- Magnetic core of a small measuring transformer in an energy meter; 150,000 a year.
- One primary conductor passes through its middle, carrying up to 6 A at 50 Hz.
- The secondary has 2,000 turns and feeds 100 ohm. Its own resistance is of the same order.
- The winding adds 1.3 mm on every face of the core.
- Core and winding go into a ring-shaped cup: inner tube 8 mm, outer wall 21.6 mm at its narrowest, 11.5 mm deep to the resin's surface. Resin must flow round them.
- Phase and ratio errors must stay small, since they go straight into the energy reading.

Small errors call for little magnetising current, hence a closed ring of high permeability. I wind it from 0.02 mm nanocrystalline ribbon, spot weld the end, anneal it in a cross field and coat it with epoxy so that the fine wire isn't cut.

The ring is 12 mm inside, 18 mm outside and 6 mm wide. Wound, it becomes 9.4 by 20.6 by 8.6 mm, which leaves at least 0.5 mm for resin at the cup's walls.

Its section is 3 x 6 = 18 mm², of which the epoxy coat and the gaps between the ribbon's layers leave about 12 mm² of iron. At 6 A the burden takes 0.3 V, and the winding's resistance about as much again: 0.6 / (4.44 x 50 x 2,000 x 12e-6) = 0.11 T. That is far below saturation.

The errors depend on the magnetising current. The mean path is 47 mm, and such ribbon reaches a relative permeability of 80,000: 0.11 x 0.047 / (1.257e-6 x 80,000 x 1.41) = 0.036 A, or 0.6% of 6 A. Nearly all of it is phase error, about 0.35°, which would put about 1% on the energy reading at a power factor of 0.5. So the meter must correct each transformer's phase and ratio at calibration. The cross-field anneal keeps the permeability, and with it the error, nearly steady over the range of current, so that one correction serves and the section needn't grow.

The model, in build123d:

```python
"""CT core, placed as in its cup: z = 0 is the outside of the cup's floor, which is 1 mm thick."""

from build123d import *

ADD, CUT = Mode.ADD, Mode.SUBTRACT
DRAFT = 1
RIB_DRAFT = 0.5
CUP_WALL = 1
CORE = (12, 18, 6)
BUILD = 1.3


def rise(z0, z1, taper=DRAFT, mode=ADD, sketch=None):
    """Extrudes the sketch from z0 to z1, narrowing by the draft."""
    body = extrude(sketch, amount=abs(z1 - z0), taper=taper, mode=Mode.PRIVATE)
    add(Pos(0, 0, z0) * (body if z1 > z0 else body.mirror(Plane.XY)), mode=mode)


def posts(places, d, z0, z1, taper=RIB_DRAFT, mode=ADD):
    """Drafted round bosses or holes."""
    with BuildSketch() as plan, Locations(*places):
        Circle(d / 2)
    rise(z0, z1, taper, mode, plan.sketch)


def ring(bore, outside, z0, z1):
    with BuildPart() as body:
        posts([(0, 0)], outside, z0, z1, 0)
        posts([(0, 0)], bore, z0, z1, 0, CUT)
    return body.part


result = ring(*CORE[:2], CUP_WALL + BUILD, CUP_WALL + BUILD + CORE[2])
```
